- Takes the output of a small planetary gearbox round a right angle in a walking toy.
- Datum: the point where the two axes cross at 90 degrees. Distances run along the pinion's axis.
- It drives an acetal bevel wheel, module 1, 24 teeth, at half speed.
- The gearbox snout ends 14 mm from the datum; there its bore is 7.7 mm and its outside 11.2 mm.
- Inside, a cross-shaped socket runs from 25 to 32 mm: 7.38 mm across, slots 2.05 mm wide. Its floor has a recess 2.6 mm across and 0.5 mm deep.
- The gearbox's planets must not carry thrust from the teeth.
- Load: 67 Nmm at the motor's rated torque.
- A second gearbox in the toy has the same socket at the same distance.
- 100,000 needed each year.

Half speed against 24 teeth means 12 teeth at module 1. They run from 8.5 to 12 mm from the crossing point, at a mean radius of about 5.1 mm, so the rated torque loads them with 67 / 5.1 = 13 N. That pushes the pinion away from the wheel with 13 x tan 20° x sin 26.6° = 2 N.

A 9 mm collar takes this thrust. Its back lies at 14 mm, on the snout's end face, so the planets never feel it.

Behind the collar a cross shank, 7.4 mm over its ribs, runs through the snout to the socket's floor at 32 mm.

I mould it in PA6, which slides well on the acetal wheel. A 4 mm core under the teeth thins the wall there to 1.5 mm at the front and 3 mm at the back, measured to the tooth roots. The shank lies in the parting face and a slide forms the teeth. The gate is on the shank's end, where the socket's recess clears its mark.

The model, in CadQuery:

```python
"""Bevel pinion. Its collar bears on the planetary gearbox's snout, and keeps the teeth's thrust off the planets and the motor."""

from math import acos, atan, atan2, cos, degrees, hypot, pi, radians, sin, tan
import cadquery as cq

GRID = 10
JOURNAL = 7.4
DRAFT = 0.6
SLOPE = tan(radians(DRAFT))
RIB = 2
CROSS_DEEP = 7
BEVEL_PINION = 12
BEVEL_WHEEL = 24
BEVEL_SHANK = 32
BEVEL_COLLAR = 9
SNOUT = 11


def polar(radius, angle):
    return radius * cos(radians(angle)), radius * sin(radians(angle))


def turned(*profile):
    """A solid of revolution about Z from (radius, z) corners."""
    return cq.Workplane("XZ").polyline(profile).close().revolve(360, (0, 0), (0, 1))


def post(across, start, end):
    """A round boss or core pin that narrows by its draft from start to end."""
    return turned((0, start), (across / 2, start), (across / 2 - abs(end - start) * SLOPE, end), (0, end))


def cross(start, end):
    """Two crossed ribs with rounded tips, along Z."""
    plane = cq.Workplane("XY", origin=(0, 0, start))
    return (
        plane.rect(GRID, RIB).extrude(end - start)
        .union(plane.rect(RIB, GRID).extrude(end - start))
        .intersect(plane.circle(JOURNAL / 2).extrude(end - start))
    )


def flank(teeth, module, shift=0.0, thinner=0.1):
    """(radius, half the tooth's angle) at root, start of the involute, its middle and tip; 20 degrees."""
    pressure, pitch = radians(20), module * teeth / 2
    base = pitch * cos(pressure)
    root = pitch - (1.25 - shift) * module
    tip = pitch + min(1 + shift, 1.2) * module
    start = max(base, root + 0.1 * module)

    def roll(r):
        angle = acos(min(base / r, 1))
        return tan(angle) - angle

    def half(r):
        return degrees((pi / 2 + 2 * shift * tan(pressure) - thinner) / teeth + roll(pitch) - roll(r))

    return [(root, half(start) + degrees(0.1 * (start - root) / root))] + [(r, half(r)) for r in (start, (start + tip) / 2, tip)]


def toothed(teeth, side):
    """A wheel's outline from one flank; a tooth lies on +X."""
    root, root_half = side[0]
    outline = cq.Workplane("XY").moveTo(*polar(root, -root_half))
    for k in range(teeth):
        middle = 360 * k / teeth
        up, down = ([polar(r, middle + way * half) for r, half in side] for way in (-1, 1))
        outline = (
            outline.lineTo(*up[1])
            .threePointArc(up[2], up[3])
            .lineTo(*down[3])
            .threePointArc(down[2], down[1])
            .lineTo(*down[0])
            .lineTo(*polar(root, middle + 360 / teeth - root_half))
        )
    return outline.close().val()


def cone_of_teeth(outline, *levels):
    """Teeth through (z, scale) sections."""
    sections = [outline.scale(size).moved(cq.Location((0, 0, z))) for z, size in levels]
    return cq.Workplane(obj=cq.Solid.makeLoft(sections, True))


def bevel_teeth(teeth, mate, shift, start, end):
    """Module 1 teeth that run to an apex at the origin, from z = start to end."""
    cone, reach = atan2(teeth, mate), hypot(teeth, mate) / 2
    virtual = teeth / cos(cone)
    side = [(end * tan(cone + atan((r - virtual / 2) / reach)), half / cos(cone)) for r, half in flank(virtual, 1, shift)]
    return cone_of_teeth(toothed(teeth, side), (start, start / end), (end, 1))


def make_dowel(across, start, end):
    return cq.Workplane("XY", origin=(0, 0, start)).circle(across / 2).extrude(end - start)


pinion = (
    bevel_teeth(BEVEL_PINION, BEVEL_WHEEL, 0.3, 8.5, BEVEL_WHEEL / 2)
    .union(make_dowel(BEVEL_COLLAR, BEVEL_WHEEL / 2, BEVEL_SHANK - CROSS_DEEP - SNOUT))
    .union(cross(BEVEL_WHEEL / 2, BEVEL_SHANK))
    .cut(post(4, 8.5, BEVEL_WHEEL / 2))  # cored under the teeth
)

result = pinion
```
